At the tip of a robot's cast aluminium forearm, two tapered roller bearings of 40 × 68 × 19 mm carry the wrist, one on each side, and each needs a seat that takes about 15 kN radially plus thrust toward the forearm's middle. Taking the forearm's side face as datum, there is an 80 H7 bore 25 mm deep, the bearing's outer face lies 8.05 mm outside, and the wrist's cheeks begin at 17 mm on one side and 18 mm on the other; a ring of 67.6 mm diameter stands in the space between bearing and cheek, and a 48 mm tube runs inward from the bearing's inner ring. The bearing is greased for life in dusty halls, and has a Nilos ring, a thin sheet-steel seal, on its outer side. Make 1,000 a year.

The bearing has to stand partly outside the casting, so the seat is a flanged steel bush, turned from C45 and blackened. Its 79.9 mm spigot goes 20 mm into the forearm, with 0.1 mm left for adhesive. A 96 mm flange stops on the side face and sets the depth. The spigot sees a mean pressure of 15 kN ÷ (80 × 20) = 9.4 MPa.

The 68 mm bore ends in a shoulder 10.95 mm inside the datum, which takes the cup's thrust. The flange reaches 15 mm out, at least 2 mm short of the cheek, so the bore also surrounds the 67.6 mm ring and leaves dust a gap of only 0.2 mm on its way to the Nilos ring. At the inner end a lip of 49.6 mm bore runs 0.8 mm clear of the tube and keeps the grease in. The spigot is turned first, then held in soft jaws to bore the seat true to it.

CAD program (build123d, mm):

```python
"""Wrist bearing seat."""

import math
from collections import namedtuple
from build123d import *

FLANGE_Z = -250
Bolts = namedtuple("Bolts", "circle count size")
Gear = namedtuple("Gear", "flange_d flange_t body_d back length output_d case output crank_r sun_r offset ratio kg")
FLANGE_GEAR = Gear(220, 22, 180, 12, 70, 156, Bolts(200, 12, 8), Bolts(134, 12, 8), 32, 11, 0, 57, 13)
OUTPUT_PILOT_L = 5
DRAIN_WAY_D = 32
FLANGE_GAUGE_R = 122
Motor = namedtuple("Motor", "flange flange_t body body_l cap cap_l pilot bolts shaft_d shaft_l centre kg")
MAIN_MOTOR = Motor(192, 16, 176, 165, 150, 38, 180, Bolts(215, 4, 12), 32, 58, 12, 25)
PIN_D = 40
BEARING_D = 68
BEARING_W = 19
SPACER_W = 9
SIDE_PLAY = 0.1
EYE_R = 50
EYE_W = 52
FORK_GAP = 56
SPACER_PROUD = (FORK_GAP - EYE_W) / 2  # how far the 67.6 mm ring stands out of the seat; the rest of it sits in the 68 mm bore
SPACER_L = SPACER_W - SIDE_PLAY / 2
PIN_HEAD_D = 90
PIN_HEAD_T = 9
STUD_FACE_Y = 143
STUD_SEAT_L = 38
STUD_RING_T = 2.5
PIN_STEP_D = 50
SHIM_T = 1
DISTANCE_D = 48
PIN_CAP_GAP = 1.5
DOG_HUB_R = 38
DOG_T = 25
DOG_BUSH_D = 44
DOG_SPIGOT = 10
CHEEK_GAP = 326
CHEEK_T = 44
CARRIER_FACE_Y = 84
CARRIER_SPIGOT = 10
ELBOW_MOTOR_Y = 158
RING_BORE = 240
RING_W = 25
WRIST_GAP = 190
WRIST_W = 270
WRIST_GEAR_Z = -150
TOOL_D = 200
TOOL_PILOT = 100
BORE_D = 63
BARREL_D = 78
ROD_D = 36
YOKE_FACE = 48
HEAD_X = 320
BARREL_SEAT = 12
YOKE_SEAT = 16
ROD_L = 350
PISTON_L = 30
ROD_THREAD_L = 30
DISH_T = 2
HUB_T = 20
HUB_D = 236
HUB_SPIGOT = 90
CROSS_TOP = -2 * DISH_T - HUB_T


def bevelled(profile):
    """A profile's points (r, z), with each corner (r, z, chamfer) broken."""
    points = []
    for k, (r, z, *chamfer) in enumerate(profile):
        for near in (profile[k - 1], profile[(k + 1) % len(profile)]) if chamfer else ():
            share = chamfer[0] / math.dist((r, z), near[:2])
            points.append((r + (near[0] - r) * share, z + (near[1] - z) * share))
        if not chamfer:
            points.append((r, z))
    return points


def half_section(profile):
    return Face(Wire.make_polygon([(r, 0, z) for r, z in bevelled(profile)]))


TIP_SEAT_Y, TIP_SEAT_D, TIP_SEAT_L = 78, 80, 20
PIN_R, PIN_STEP_R, ROD_R = PIN_D / 2 - 0.01, PIN_STEP_D / 2 - 0.01, (ROD_D - 0.07) / 2


def pin_profile(length, step=0):
    """step: from the head to the shoulder, if the pin has one."""
    neck = [(PIN_R, -step, 0.5), (PIN_STEP_R, -step, 1), (PIN_STEP_R, 0, 0.5)] if step else [(PIN_R, 0, 0.5)]
    return [(0, -length), (PIN_R, -length, 1.5), *neck, (PIN_HEAD_D / 2, 0, 0.5), (PIN_HEAD_D / 2, PIN_HEAD_T, 2), (0, PIN_HEAD_T)]


def tube_profile(bore, d, length):
    return [(bore / 2, 0, 0.5), (d / 2, 0, 0.5), (d / 2, length, 0.5), (bore / 2, length, 0.5)]


CARRIER_FOOT_Y = CARRIER_FACE_Y - CARRIER_SPIGOT
CARRIER_L = ELBOW_MOTOR_Y - CARRIER_FOOT_Y
CARRIER_SHOULDER = STUD_FACE_Y - CARRIER_FOOT_Y
TIP_BEARING_Z = WRIST_GAP / 2 - SPACER_L - TIP_SEAT_Y
TIP_MOUTH_Z, TIP_FLOOR_Z, TIP_LIP_R = TIP_BEARING_Z + SPACER_L - SPACER_PROUD, TIP_BEARING_Z - BEARING_W, DISTANCE_D / 2 + 0.8  # the lip keeps the grease in
GUIDE_D = 44
WIPER_L = 6
WIPER_COLLAR_D = 52
WIPER_COLLAR_L = 15
DOG_BUSH_L, DOG_BUSH_HEAD = DOG_T + 0.4, 12
TOOL_T = WRIST_GEAR_Z - FLANGE_GEAR.length - FLANGE_Z
TOOL_TOP, TOOL_RIM_R = TOOL_T + OUTPUT_PILOT_L, FLANGE_GAUGE_R + 6
BARREL_L = HEAD_X - YOKE_FACE + YOKE_SEAT + BARREL_SEAT
SEAL_GROOVE = 4
SEAL_DEPTH = 2.4
PISTON_GROOVE_D, PISTON_GROOVE_W, PISTON_LAND = 52, 4.2, 13  # ISO 7425-1
ROD_NECK_D, ROD_NECK_L = 20, 5
STUD_L = FORK_GAP + STUD_RING_T + STUD_SEAT_L - PIN_CAP_GAP
WRIST_PIN_L = SHIM_T + WRIST_W - PIN_CAP_GAP
PROFILES = {
    "fork_pin": pin_profile(143),
    "wrist_pin": pin_profile(WRIST_PIN_L, SHIM_T + (WRIST_W - WRIST_GAP) / 2),
    "trunnion_pin": pin_profile(SHIM_T + CHEEK_T + CHEEK_GAP + 34, SHIM_T + CHEEK_T),
    "rod_stud": [(0, -STUD_L), (PIN_R, -STUD_L, 1.5), (PIN_R, 0, 0.5), (EYE_R, 0, 0.5), (EYE_R, 12, 3), (0, 12)],
    "bearing_spacer": [(PIN_D / 2 + 0.1, 0, 0.5), (25, 0, 0.5), (25, 3), (BEARING_D / 2 - 0.2, 3, 0.5), (BEARING_D / 2 - 0.2, SPACER_L, 1.5),
                       (PIN_D / 2 + 0.1, SPACER_L, 1)],
    "lever_spacer": tube_profile(RING_BORE + 0.4, 256, STUD_FACE_Y - RING_W - CARRIER_FACE_Y),
    "wrist_bearing_seat": [(TIP_LIP_R, -TIP_SEAT_L, 0.5), (TIP_SEAT_D / 2 - 0.05, -TIP_SEAT_L, 1), (TIP_SEAT_D / 2 - 0.05, 0), (48, 0, 0.5), (48, TIP_MOUTH_Z, 2),
                           (BEARING_D / 2, TIP_MOUTH_Z, 1), (BEARING_D / 2, TIP_FLOOR_Z), (30, TIP_FLOOR_Z), (30, TIP_FLOOR_Z - 4), (TIP_LIP_R, TIP_FLOOR_Z - 4, 0.5)],
    "motor_carrier": [(MAIN_MOTOR.pilot / 2, 0, 1), (RING_BORE / 2 - 0.01, 0, 1), (RING_BORE / 2 - 0.01, CARRIER_SHOULDER), (130, CARRIER_SHOULDER, 0.5),
                      (130, CARRIER_L, 2), (MAIN_MOTOR.pilot / 2, CARRIER_L, 1)],
    "tool_flange": [(DRAIN_WAY_D / 2, 8, 1), (TOOL_PILOT / 2, 8), (TOOL_PILOT / 2, 0, 1), (TOOL_D / 2, 0, 1), (TOOL_D / 2, TOOL_TOP - 10), (TOOL_RIM_R, TOOL_TOP - 10, 1),
                    (TOOL_RIM_R, TOOL_TOP, 1), (FLANGE_GEAR.output_d / 2, TOOL_TOP, 1), (FLANGE_GEAR.output_d / 2, TOOL_T), (DRAIN_WAY_D / 2, TOOL_T, 1)],
    "wiper_collar": [(ROD_D / 2 + 0.5, 0, 0.5), (WIPER_COLLAR_D / 2 + 0.04, 0, 0.5), (WIPER_COLLAR_D / 2 + 0.04, WIPER_COLLAR_L, 1), (GUIDE_D / 2, WIPER_COLLAR_L, 0.5),
                     (GUIDE_D / 2, WIPER_COLLAR_L - WIPER_L), (ROD_D / 2 + 0.5, WIPER_COLLAR_L - WIPER_L)],
    "gripper_hub": [(35, CROSS_TOP - 8, 1), (HUB_SPIGOT / 2 - 0.02, CROSS_TOP - 8, 1), (HUB_SPIGOT / 2 - 0.02, CROSS_TOP), (HUB_D / 2, CROSS_TOP, 1),
                    (HUB_D / 2, -2 * DISH_T, 1), (TOOL_D / 2, -2 * DISH_T), (TOOL_D / 2, 0, 0.5), (TOOL_PILOT / 2 - 0.02, 0), (TOOL_PILOT / 2 - 0.02, 6, 1), (35, 6, 1)],
    "cylinder_barrel": [(BORE_D / 2, 0, 1.5), (BARREL_D / 2 - 0.03, 0, 1), (BARREL_D / 2 - 0.03, BARREL_L - 4 - SEAL_GROOVE),
                        (BARREL_D / 2 - SEAL_DEPTH, BARREL_L - 4 - SEAL_GROOVE), (BARREL_D / 2 - SEAL_DEPTH, BARREL_L - 4),
                        (BARREL_D / 2 - 0.03, BARREL_L - 4), (BARREL_D / 2 - 0.03, BARREL_L, 1), (BORE_D / 2, BARREL_L, 1.5)],
    "piston": [(0, 0), (BORE_D / 2 - 0.05, 0, 1), (BORE_D / 2 - 0.05, PISTON_LAND), (PISTON_GROOVE_D / 2, PISTON_LAND),
               (PISTON_GROOVE_D / 2, PISTON_LAND + PISTON_GROOVE_W), (BORE_D / 2 - 0.05, PISTON_LAND + PISTON_GROOVE_W),
               (BORE_D / 2 - 0.05, PISTON_L, 1), (0, PISTON_L)],
    "piston_rod": [(0, -ROD_THREAD_L), (12, -ROD_THREAD_L, 2), (12, -ROD_NECK_L), (ROD_NECK_D / 2, -ROD_NECK_L), (ROD_NECK_D / 2, 0),
                   (ROD_R, 0, 1.5), (ROD_R, ROD_L, 1.5), (ROD_NECK_D / 2, ROD_L), (ROD_NECK_D / 2, ROD_L + ROD_NECK_L), (12, ROD_L + ROD_NECK_L),
                   (12, ROD_L + ROD_THREAD_L, 2), (0, ROD_L + ROD_THREAD_L)],
    "dog_bush": [(10.5, -DOG_SPIGOT, 0.5), (DOG_BUSH_D / 2 - 0.05, -DOG_SPIGOT, 1), (DOG_BUSH_D / 2 - 0.05, DOG_BUSH_L), (DOG_HUB_R - 4, DOG_BUSH_L, 0.5),
                 (DOG_HUB_R - 4, DOG_BUSH_L + DOG_BUSH_HEAD, 2), (10.5, DOG_BUSH_L + DOG_BUSH_HEAD, 0.5)],
}
name = "wrist_bearing_seat"

with BuildPart() as part:
    revolve(half_section(PROFILES[name]), Axis.Z)

result = part.part
```
